The body of a bench pump ties motor, crank and head together. Datum: crank centre, x forward; z from the bench. The shaft lies along x at z 66.

- Stator: 99.9 mm diameter, front face at x −37, gripped over its front 35 mm up to 80 °C. Cooling air passes it.
- Main bearing: 42 × 13 mm, x −24 to −11; 2,270 N radial, 50 N forward.
- Head on z 146: four M5 screws at x, y ±40.5, 3,000 N lift; the rear two run into nuts in the handle below.
- Diaphragm under it: 100 × 2 mm, rim squeezed to 1.6 mm, free inside 88 mm.
- The 68 mm crank enters from above; its set screw at x 15 is tightened from below.
- Rear cover joint at x −72; two M4 screws at y ±46.5, z 66.
- Four feet on M4 studs: x 36 and −67.5, y ±41, z 7.5.
- Front grille on x 43.5: M3 screws at y ±45.5, z 110 and y ±40.5, z 19.8.
- 10,000 a year.

Bearing, stator and head must stay in line under 2 to 3 kN, so one piece carries all three. Die-cast A380 suits the volume and gives ribs, bosses and neck in one shot; only the seats, the head joint and some holes are machined.

Six ribs hold the stator and leave air paths between them. They are bored to 99.8 mm, 0.1 mm tight. Aluminium outgrows steel by about 0.06 mm from 20 to 80 °C, so 0.04 mm of grip remains. Heated by 110 °C, the bore opens about 0.24 mm and slips over.

The bearing sits against a shoulder at its front, which takes the 50 N. Four windows in the bearing wall, about 24 mm across, pass the air.

The neck is at least 86 mm wide inside, so the crank drops through. A recess 1.6 mm deep sets the diaphragm's squeeze, and its inner edge is sloped to ease the bend. The flange is 8 mm thick at the M5 threads, at 750 N a screw. A 6.5 mm hole in the floor admits the key.

CAD program (CadQuery, mm):

```python
"""Housing."""

import math
import cadquery as cq

M3 = (3, 0.5, 2.5)
M4 = (4, 0.7, 3.3)
M5 = (5, 0.8, 4.2)
CLEAR = {M3: 3.4, M4: 4.5, M5: 5.5}
POINT = 140  # carbide drills
TIE_CORE, GRILLE_CORE = (3.8, 11, 0.7), (2.85, 7.5, 0.7)  # cored for thread-forming screws, DIN 7500: mouth, depth, draft
FOOT_TAP = (M4, 7.5)
STOCK, DRAFT, CORE_DRAFT, CAST_R = 0.5, 0.7, 1.3, 0.8  # on the die castings
LEAD = 0.8
FRONT = 55
SEAM = -72
AXIS = 66
SIDE, SOLE, BOTTOM, KNEE, TOP, CORNER = 54, 46, 9.5, 41, 129.5, 10
WALL, BAND, BAND_STEP = 2.4, 5, 0.3
GROOVE_W, GROOVE_DEEP, GROOVE_FROM = 7, 1.2, 38
NOTCHES = [(109.5, 5, 4.5), (99.5, 5, 4.5), (20, 3, 3)]  # height, length, width
NECK_R, THROAT_R, THROAT_Z = 49.3, 44, 123
FLANGE, FLANGE_Z, DECK, BOLT = 107.5, 137.5, 146, 40.5
WEB_X, WEB_T, HUB_X, HUB_D, LIP_D = -12, 3.5, -9, 51, 36  # bearing wall
WINDOW_D, WINDOW_R, RIB_T, RIB_OFF = 26, 41, 2, 20  # air windows and stator ribs
FEET = [(x, y) for x in (36, -67.5) for y in (-41, 41)]
FOOT_H = 7.5
PAD_D = 8.6
TIE_Y = 46.5
TIE_LUG_X = -31.5
HEAD_BOLTS = [(x, y) for x in (BOLT, -BOLT) for y in (-BOLT, BOLT)]
SLAT_Z = 15.7
SLAT_PITCH = 8.2
GRILLE_X = 43.5
GRILLE_SCREWS = [(s * y, SLAT_Z + k * SLAT_PITCH) for y, k in ((45.5, 11.5), (40.5, 0.5)) for s in (-1, 1)]
STATOR_X = -37
STATOR_D = 99.9
MAIN_BEARING = (15, 42, 13, 23.6)
MAIN_SEAT = MAIN_BEARING[1] + 0.02  # H7: the bearing slides in cold, with retaining compound
STATOR_SEAT = STATOR_D - 0.1  # on six ribs; still 0.04 tight at 80 C
MAIN_X = -24
WEIGHT_T = 16
CHEEK_T = 1
KEY_HOLE = 6.5
EYE_W = 12
DIAPHRAGM_D = 100
PINCHED = 1.6
SET_X = EYE_W / 2 + CHEEK_T + WEIGHT_T / 2


def slope(degrees):
    return math.tan(math.radians(degrees))


def forward(x, z=0):
    """A workplane whose z points to the grille and whose y points up."""
    return cq.Workplane(cq.Plane((x, 0, z), (0, 1, 0), (1, 0, 0)))


def backward(x, z=0):
    return cq.Workplane(cq.Plane((x, 0, z), (0, -1, 0), (-1, 0, 0)))


def downward(z):
    return cq.Workplane(cq.Plane((0, 0, z), (1, 0, 0), (0, 0, -1)))


def peg(place, d, height, taper):
    return place.circle(d / 2).extrude(height, taper=taper)


def drill_depth(thread, depth):
    return round(depth + 1.6 * thread[1], 1)


def tapped(thread, depth, point=POINT):
    """A blind tapped hole above z = 0, with the drill's run-on and point."""
    r, core, deep = thread[0] / 2, thread[2] / 2, drill_depth(thread, depth)
    return (
        cq.Workplane("XZ")
        .polyline([(0, -1), (r, -1), (r, depth), (core, depth), (core, deep), (0, deep + core / slope(point / 2))])
        .close()
        .revolve(360, (0, 0, 0), (0, 1, 0))
    )


def seat(x, d, depth):
    """A bore along the shaft, forward from x, with its lead-in."""
    r = d / 2
    return (
        cq.Workplane("XZ", origin=(x, 0, AXIS))
        .polyline([(0, 0), (0, r + LEAD), (LEAD, r), (depth, r), (depth, 0)])
        .close()
        .revolve(360, (0, 0, 0), (1, 0, 0))
    )


def section(inset):
    """The body's outline across the shaft, inset from its widest."""
    lean = (SIDE - SOLE) / (KNEE - BOTTOM)
    stretch = math.hypot(1, lean)
    sole, bottom = SOLE + inset * (lean - stretch), BOTTOM + inset
    side, knee = SIDE - inset, KNEE + inset * (stretch - 1) / lean
    top = TOP - inset
    points = [(-sole, bottom), (sole, bottom), (side, knee), (side, top), (-side, top), (-side, knee)]
    corners = [cq.Vector(x, y, 0) for x, y in points]
    radii = [2.5, 2.5, 2 * CORNER - inset, CORNER - inset, CORNER - inset, 2 * CORNER - inset]

    outline = cq.Workplane("XY")
    for i, (corner, radius) in enumerate(zip(corners, radii)):
        before = (corner - corners[i - 1]).normalized()
        after = (corners[(i + 1) % len(corners)] - corner).normalized()
        half = before.getAngle(after) / 2
        start = corner - before * (radius * math.tan(half))
        middle = corner + (after - before).normalized() * (radius / math.cos(half) - radius)
        end = corner + after * (radius * math.tan(half))
        outline = outline.lineTo(start.x, start.y) if i else outline.moveTo(start.x, start.y)
        outline = outline.threePointArc((middle.x, middle.y), (end.x, end.y))
    return cq.Sketch().face(outline.close().val())


def motor_room(inset):
    """The inside of the motor's end, with six ribs that centre the stator."""
    ribs = (
        cq.Sketch()
        .push([(0, AXIS)])
        .rect(RIB_T, 2 * TOP)
        .reset()
        .push([(0, AXIS - RIB_OFF), (0, AXIS + RIB_OFF)])
        .rect(2 * SIDE, RIB_T)
        .reset()
        .push([(0, AXIS)])
        .circle(STATOR_D / 2 - STOCK, mode="s")
        .reset()
    )
    room = section(inset)
    for rib in ribs:
        room = room.face(rib.outerWire(), mode="s")
    return room


FRONT_INSET = FRONT * slope(DRAFT) + WALL
SEAM_INSET = -SEAM * slope(DRAFT)
MOTOR_INSET = SEAM_INSET + GROOVE_DEEP + 1.5


def housing_casting():
    flange = (
        forward(0)
        .center(0, FLANGE_Z + 6)
        .rect(FLANGE, 12)
        .extrude(FLANGE / 2 - STOCK, taper=DRAFT)
        .mirror("YZ", union=True)
        .cut(cq.Workplane(origin=(0, 0, DECK)).rect(2 * FLANGE, 2 * FLANGE).extrude(12))
        .faces(">X or <X")
        .edges("|Z")
        .fillet(4)
    )
    groove_outline = (
        section(-1)
        .rect(2 * GROOVE_FROM, 3 * TOP, mode="s")
        .rect(3 * SIDE, 2 * BOTTOM + 8, mode="s")
    )
    groove = (
        backward(SEAM + GROOVE_W)
        .placeSketch(groove_outline)
        .extrude(GROOVE_W)
        .cut(backward(0).placeSketch(section(GROOVE_DEEP)).extrude(-SEAM, taper=DRAFT))
    )
    crank_room = (
        backward(FRONT)
        .placeSketch(section(FRONT_INSET))
        .extrude(FRONT - WEB_X, taper=CORE_DRAFT)
        .faces("<X")
        .edges()
        .fillet(CAST_R)
    )
    motor_end = (
        forward(SEAM)
        .placeSketch(motor_room(MOTOR_INSET))
        .extrude(WEB_X - WEB_T - SEAM, taper=CORE_DRAFT)
        .faces(">X")
        .edges()
        .fillet(CAST_R)
    )

    housing = (
        forward(0)
        .placeSketch(section(0))
        .extrude(FRONT - BAND, taper=DRAFT)
        .union(forward(0).placeSketch(section(BAND_STEP)).extrude(FRONT, taper=DRAFT))
        .faces(">X")
        .edges()
        .fillet(1)
        .union(backward(0).placeSketch(section(0)).extrude(-SEAM, taper=DRAFT))
        .cut(groove)
        .union(cq.Workplane(origin=(0, 0, TOP - 4)).circle(NECK_R).extrude(DECK - TOP))
        .union(flange)
        .union(peg(downward(BOTTOM + 2).pushPoints(FEET), PAD_D, BOTTOM + 2 - FOOT_H, 3))
        .cut(crank_room)
        .cut(motor_end)
    )

    # lugs, hub and spokes
    web_back = WEB_X - WEB_T
    housing = (
        housing.union(
            forward(WEB_X)
            .pushPoints([(y * 1.035, z) for y, z in GRILLE_SCREWS])
            .slot2D(11, 8)
            .extrude(GRILLE_X - WEB_X, taper=1)
        )
        .union(peg(forward(WEB_X, AXIS), HUB_D, HUB_X - WEB_X, 5))
        .union(peg(backward(web_back, AXIS), HUB_D, web_back - MAIN_X, 4))
        .union(backward(web_back, AXIS).rect(2 * SIDE - 6, 4).extrude(4, taper=5))
        .union(backward(web_back, AXIS).rect(3, 2 * SIDE).extrude(4, taper=5))
        .union(
            backward(web_back, AXIS)
            .pushPoints([(-TIE_Y - 1, 0), (TIE_Y + 1, 0)])
            .slot2D(10.4, 8.4)
            .extrude(web_back - TIE_LUG_X, taper=2)
        )
    )

    # bearing bore, air windows and screw cores
    housing = (
        housing.cut(peg(forward(MAIN_X, AXIS), MAIN_BEARING[1] - STOCK, MAIN_BEARING[2] - STOCK, 2.5))
        .cut(peg(forward(MAIN_X, AXIS), LIP_D + 1, HUB_X - MAIN_X, 2.5))
        .cut(peg(forward(MAIN_X, AXIS).polarArray(WINDOW_R, 45, 360, 4), WINDOW_D, HUB_X - MAIN_X, 5))
        .cut(peg(forward(TIE_LUG_X, AXIS).pushPoints([(-TIE_Y, 0), (TIE_Y, 0)]), *TIE_CORE))
        .cut(peg(backward(GRILLE_X).pushPoints(GRILLE_SCREWS), *GRILLE_CORE))
    )

    for z, length, width in NOTCHES:
        tip = width / 2 - length * slope(3)
        housing = housing.cut(
            cq.Workplane("XZ", origin=(SEAM, 0, z))
            .polyline([(0, -width / 2), (length, -tip), (length, tip), (0, width / 2)])
            .close()
            .extrude(SIDE, both=True)
        )
    return housing.cut(peg(downward(DECK + STOCK), 2 * THROAT_R, DECK + STOCK - THROAT_Z, 2))


housing = (
    housing_casting()
    .cut(downward(DECK).circle(DIAPHRAGM_D / 2 + 1).extrude(PINCHED))
    .cut(
        cq.Workplane("XZ", origin=(0, 0, DECK))
        .polyline([(0, 0), (THROAT_R + PINCHED + 0.6, 0), (THROAT_R - 1, -PINCHED - 1.6), (0, -PINCHED - 1.6)])
        .close()
        .revolve(360, (0, 0, 0), (0, 1, 0))
    )  # eases the diaphragm's bend
)
for x, y in HEAD_BOLTS:  # the rear pair pass through to the handle
    d = M5[0] if x > 0 else CLEAR[M5]
    housing = housing.cut(cq.Workplane(origin=(x, y, FLANGE_Z)).circle(d / 2).extrude(DECK - FLANGE_Z))

housing = (
    housing.cut(seat(SEAM, STATOR_SEAT, STATOR_X - SEAM))
    .cut(seat(MAIN_X, MAIN_SEAT, MAIN_BEARING[2]))
    # a driver reaches the set screw through the floor
    .cut(cq.Workplane(origin=(SET_X, 0, BOTTOM)).circle(KEY_HOLE / 2).extrude(2 * WALL))
)
for x, y in FEET:
    housing = housing.cut(tapped(*FOOT_TAP).translate((x, y, FOOT_H)))

result = housing
```
